A small indoor rover has a rail on each side that carries its platform and its drive. Along the rail, measured rearward from the axle, cross members 20 mm wide pass underneath at −27 and 100 mm, each with an M5 bolt coming up on the rail's centre line. The underside takes a further M5 screw at 77 mm, and the inner face takes four at mid-height, at −10, 6.3, 34.3 and 64 mm. The platform lies on top, 20 mm above the cross members, and reaches back to 88 mm. One wheel pushes up with as much as 46 N, 36 mm outboard of the inner face. The team expects to shift brackets between trials, and needs 20 rails a year. The M5 nuts in stock are 10 mm long.

Seven screws enter this rail from two faces, and their places may change. Drilled and tapped bar would fix them for good, so I use 20 × 20 slotted profile in 6063-T6. A nut then slides to any position and the rail needs no holes at all.

The 20 mm section fills the height between cross members and platform exactly. Its slots have a 6.2 mm mouth and lie on the centre line of each face, where the screws arrive.

The front end is at −32 mm, which just covers a 10 mm nut centred on the bolt at −27. The rear end is at 124 mm, so the rail is 156 mm long. At 20 a year, two saw cuts and deburring are all the work it takes.

The part in build123d (millimetres):

```python
"""Side rail. x runs rearward from its front end, which lies 32 mm ahead of the axle; y = z = 0 is the middle of the section."""

from build123d import *

PROFILE, PROFILE_R, PROFILE_CORE_D = 20, 1.5, 4.2
SLOT_MOUTH, SLOT_STEP_W, SLOT_STEP_H, SLOT_LIP = 6.2, 7.2, 0.5, 1.8
SLOT_W, SLOT_SHOULDER, SLOT_DEPTH, SLOT_FLOOR = 11, 3.4, 6.1, 5.6
RAIL_L = 156


def profile_section():
    half = PROFILE / 2
    flank = [(SLOT_STEP_W, 0), (SLOT_STEP_W, SLOT_STEP_H), (SLOT_MOUTH, SLOT_STEP_H), (SLOT_MOUTH, SLOT_LIP), (SLOT_W, SLOT_LIP), (SLOT_W, SLOT_SHOULDER), (SLOT_FLOOR, SLOT_DEPTH)]
    slot = [(-w / 2, half - depth) for w, depth in flank] + [(w / 2, half - depth) for w, depth in reversed(flank)]
    with BuildSketch() as section:
        RectangleRounded(PROFILE, PROFILE, PROFILE_R)
        with PolarLocations(0, 4):
            Polygon(*slot, align=None, mode=Mode.SUBTRACT)
        Circle(PROFILE_CORE_D / 2, mode=Mode.SUBTRACT)
    return section.sketch


with BuildPart() as rail:
    extrude(Plane.YZ * profile_section(), RAIL_L)

result = rail.part
```
